Two compressors stand on a thin sheet-metal board that slides into the base of a counter. They need a stiff seat across it. Zero is the board's top surface at the seat's middle.

- Each compressor weighs 9.5 kg. Its M6 studs stand on a 170 x 70 mm pattern, centred 285 mm left and right.
- The board rests on two ledges, whose inner edges are 479 mm left and right. The load should reach them without bending the board.
- Transport shock: 3 g.
- Free room: 90 mm to the rear, where a water pan begins, and 40 mm upward.
- A terminal box (two screws 116 mm apart), two pipe clips, a cable clip and an earth stud also need a place, above any water on the board.
- It is welded to the board, which is galvanised steel.
- 2,000 a year.

The load has to cross 958 mm between the ledges, so I make a top-hat section: 110 mm wide, 16 mm high, with 15 mm lips for the welds. It is 968 mm long and reaches 5 mm over each ledge, which brings the compressors' weight straight down there.

Each compressor presses with 93 N, 194 mm from its ledge: 18 Nm. With a section modulus of about 760 mm³ that is 24 MPa, and 71 MPa at 3 g. The rail alone would sag about 1 mm; the board welded below stiffens it further.

Galvanised steel, 1.5 mm, matches the board and needs no paint. Laser and press brake make it with four folds.

The top holds everything else: eight 6 mm holes for the compressor studs, 3.3 mm holes for the tapping screws of box and clips, and one for the earth stud. At 16 mm height they stay above standing water.

The part in CadQuery (millimetres):

```python
"""Compressor rail, placed as in the counter: the board's top surface is at z = 39.5, the seat's middle at y = 110, and y runs to the rear."""

import cadquery as cq

T_STIFF = 1.5
BOARD_Z = 38
BAFFLE_X = 484
SET_X = (285, -285)
PUMP_Y = 110
PUMP_FEET = (170, 70)
RAIL_H = 16
DRIER_Y = (85, 185)
PIPE_X = -188
BOARD_TOP = BOARD_Z + T_STIFF
RAIL_TOP = BOARD_TOP + RAIL_H
PILOT = 3.3
SIDES = (-1, 1)


def square(a, b=None):
    """Corners of a rectangle about its middle."""
    return [(i * a / 2, j * (b or a) / 2) for i in SIDES for j in SIDES]


STUDS = [(x + u, PUMP_Y + v) for x in SET_X for u, v in square(*PUMP_FEET)]
DRIER_CLIP = (PIPE_X + 19, sum(DRIER_Y) / 2)
LOOM_CLIP = (440, PUMP_Y - 30)
JUNCTION = (-20, PUMP_Y)
BOARD_EARTH = (-115, PUMP_Y)
JUNCTION_SCREWS = [(JUNCTION[0] + s * 58, JUNCTION[1]) for s in SIDES]

LIP = 15
front, back = PUMP_Y - 55, PUMP_Y + 55
lip_top = BOARD_TOP + T_STIFF
under = RAIL_TOP - T_STIFF

# the two faces of the folded sheet, front to back
upper = [
    (front - LIP, lip_top),
    (front, lip_top),
    (front, RAIL_TOP),
    (back, RAIL_TOP),
    (back, lip_top),
    (back + LIP, lip_top),
]
lower = [
    (front - LIP, BOARD_TOP),
    (front + T_STIFF, BOARD_TOP),
    (front + T_STIFF, under),
    (back - T_STIFF, under),
    (back - T_STIFF, BOARD_TOP),
    (back + LIP, BOARD_TOP),
]

# outside and inside corners of the four bends
outside = [lower[1], upper[2], upper[3], lower[4]]
inside = [upper[1], lower[2], lower[3], upper[4]]


def at(corners):
    """Picks the lengthwise edges that run through the given (y, z) corners."""
    return lambda e: any(
        abs(e.Center().y - y) < 0.01 and abs(e.Center().z - z) < 0.01 for y, z in corners
    )


rail = (
    cq.Workplane("YZ")
    .polyline(upper + lower[::-1])
    .close()
    .extrude(BAFFLE_X, both=True)
)
rail = rail.edges("|X").filter(at(outside)).fillet(2 * T_STIFF)
rail = rail.edges("|X").filter(at(inside)).fillet(T_STIFF)

pilots = JUNCTION_SCREWS + [(DRIER_CLIP[0] + x, DRIER_CLIP[1]) for x in SET_X] + [LOOM_CLIP]

result = (
    rail.copyWorkplane(cq.Workplane("XY", origin=(0, 0, RAIL_TOP)))
    .pushPoints(STUDS)
    .hole(6, 5)
    .pushPoints(pilots)
    .hole(PILOT, 5)
    .pushPoints([BOARD_EARTH])
    .hole(4, 5)
)
```
